- Closes the back of a valve block in a pipette controller, airtight at 0.2 bar for good, and keeps two O-rings in place.
- The block is black acetal. Datum: its flat back face, on the upper valve's axis.
- Two valve bores, 21 mm apart, each 5.4 mm wide at the back with a wall 1.5 mm thick. A channel 2.4 mm wide, with 1.5 mm walls, joins them and runs on to 9 mm above the upper axis.
- O-rings: the open ends of their glands lie 10.35 mm deep in the upper bore and 6.85 mm in the lower. The rings mustn't creep out.
- A needle 2.2 mm across slides along each axis, and air must pass from each ring to the channel.
- 50 N on a key pushes the block back on a housing rib, 1.2 mm wide, that crosses the lid behind each bore.
- 10 to 35 °C. 20,000 a year.

A permanent airtight joint round a narrow channel leaves no room for screws or a gasket. I weld the lid on by laser: natural acetal lets the beam through, and the black block beneath absorbs it and melts. Both are the same plastic, so they fuse.

The lid is a moulded plate 1.5 mm thick that follows the outline of the block, so the weld can use the full 1.5 mm of its walls.

A key's 50 N goes through the lid to the rib. The rib crosses the bore's wall at two places, each 1.5 x 1.2 mm, so the pressure is 50 N / 3.6 mm² = 14 MPa, which acetal bears.

Two prongs reach into each bore and stop 0.05 mm short of the O-ring's gland. They are 10.3 mm long in the upper bore and 6.8 mm in the lower. The gap between them is 2.5 mm, so the needle runs free and air flows past it to the channel. The prongs also locate the lid for welding.

CAD program (OpenSCAD, mm):

```openscad
// Valve lid.

$fn = 96;

PITCH = 21;
STAGGER = 3.5;
TRAVEL = 5.5;
STATIONS = [[0, 0], [PITCH, STAGGER]];
STEM_L = 19;
FACE_Z = STEM_L + TRAVEL;
BACK_Z = 45.5;
BARREL_R = 4.2;
LID_T = 1.5;
ROOM_R = 2.7;
CHANNEL = 2.4;
LINE_X = -7.8;
LINE_RING = FACE_Z + 10;
GROOVE_W = 1.3;
PRONG_DRAFT = 0.55;
eps = 0.01;

// Both barrels and the channel that joins them to the pipette line.
module block_back(barrel, width) {
    hull()
        for (x = [LINE_X, PITCH])
            translate([x, 0]) circle(d = width);
    for (s = STATIONS)
        translate([s[0], 0]) circle(barrel);
}

// Two prongs that hang from z = 0, narrowing by the angle of draft.
module prongs(length) {
    r = ROOM_R - 0.15;
    gap = (CHANNEL + 0.1) / 2;
    slope = tan(PRONG_DRAFT);
    low = -length - eps;
    high = 2 * eps;

    difference() {
        translate([0, 0, -length])
            cylinder(h = length + eps, r1 = r - length * slope, r2 = r + eps * slope);
        rotate([90, 0, 90])
            linear_extrude(2 * ROOM_R, center = true)
                polygon([
                    [-gap + low * slope, low],
                    [gap - low * slope, low],
                    [gap - high * slope, high],
                    [-gap + high * slope, high]
                ]);
    }
}

union() {
    linear_extrude(LID_T) block_back(BARREL_R, CHANNEL + 3);
    // two prongs locate the lid and keep each line ring in its gland; the air passes between them
    for (s = STATIONS)
        translate([s[0], 0, 0])
            prongs(BACK_Z - (LINE_RING + s[1] + GROOVE_W / 2 + 0.05));
}
```
